- Seals the cover of a dust chamber that is opened at every bag change.
- Datum: centre of the chamber's mouth, in plan.
- Chamber rim: its flat face runs from an inner outline of about 325 x 255 mm to an outer one of 348 x 278 mm, both with round corners.
- Cover: flat, held 3.5 mm above the rim by four solid feet, 10.6 mm across, at x = ±80, y = ±145 mm, where the rim has lugs.
- Pressure: up to 24 kPa of vacuum inside.
- It must stay in place when the cover comes off, and recover each time.
- Air with fine dust, indoors.
- 1,500 a year.

The cover's feet fix the gap, so the seal needs only to fill it with steady pressure. A closed-cell foam 5 mm thick is squeezed to 3.5 mm, or by 30%. Closed cells matter, because air would leak sideways through open ones.

The frame is 328 x 258 mm inside and 344 x 274 mm outside, so the band is 8 mm wide all round. It starts about 1.5 mm outside the mouth's rounded edge and stops 2 mm inside the rim's outline. Its outer edge lies at y = 137 mm and clears the cover's feet by about 2.7 mm.

One continuous ring has no joint to leak. A steel-rule die cuts inner and outer outlines together from flat sheet. Adhesive on the underside keeps the seal on the chamber when the cover is lifted.

The model, in FreeCAD:

```python
"""Chamber seal. The centre of the chamber's mouth is at x = 0, y = 113; the underside lies on the rim at z = 0."""

import math

import FreeCAD as App
import Part
from FreeCAD import Vector

FOAM_T = 5
CHAMBER = (320, 250)
CHAMBER_Y = 113
CHAMBER_R = 30
CHAMBER_FLANGE = 14


def rounded(w, h, r, at=(0, 0)):
    """A rectangle with round corners."""
    x0, x1 = at[0] - w / 2, at[0] + w / 2
    y0, y1 = at[1] - h / 2, at[1] + h / 2
    k = r * (1 - math.sqrt(0.5))
    edges = [
        Part.LineSegment(Vector(x0 + r, y0, 0), Vector(x1 - r, y0, 0)),
        Part.Arc(Vector(x1 - r, y0, 0), Vector(x1 - k, y0 + k, 0), Vector(x1, y0 + r, 0)),
        Part.LineSegment(Vector(x1, y0 + r, 0), Vector(x1, y1 - r, 0)),
        Part.Arc(Vector(x1, y1 - r, 0), Vector(x1 - k, y1 - k, 0), Vector(x1 - r, y1, 0)),
        Part.LineSegment(Vector(x1 - r, y1, 0), Vector(x0 + r, y1, 0)),
        Part.Arc(Vector(x0 + r, y1, 0), Vector(x0 + k, y1 - k, 0), Vector(x0, y1 - r, 0)),
        Part.LineSegment(Vector(x0, y1 - r, 0), Vector(x0, y0 + r, 0)),
        Part.Arc(Vector(x0, y0 + r, 0), Vector(x0 + k, y0 + k, 0), Vector(x0 + r, y0, 0)),
    ]
    return Part.Face(Part.Wire([e.toShape() for e in edges]))


def prism(face, z0, z1):
    """Extrudes a face in the XY plane from z0 to z1."""
    return face.translated(Vector(0, 0, z0)).extrude(Vector(0, 0, z1 - z0))


def chamber_plan(more):
    return rounded(CHAMBER[0] + 2 * more, CHAMBER[1] + 2 * more, CHAMBER_R + more, (0, CHAMBER_Y))


seal = prism(chamber_plan(CHAMBER_FLANGE - 2), 0, FOAM_T)
seal = seal.cut(prism(chamber_plan(CHAMBER_FLANGE - 10), 0, FOAM_T))

result = seal
Part.show(result)
```
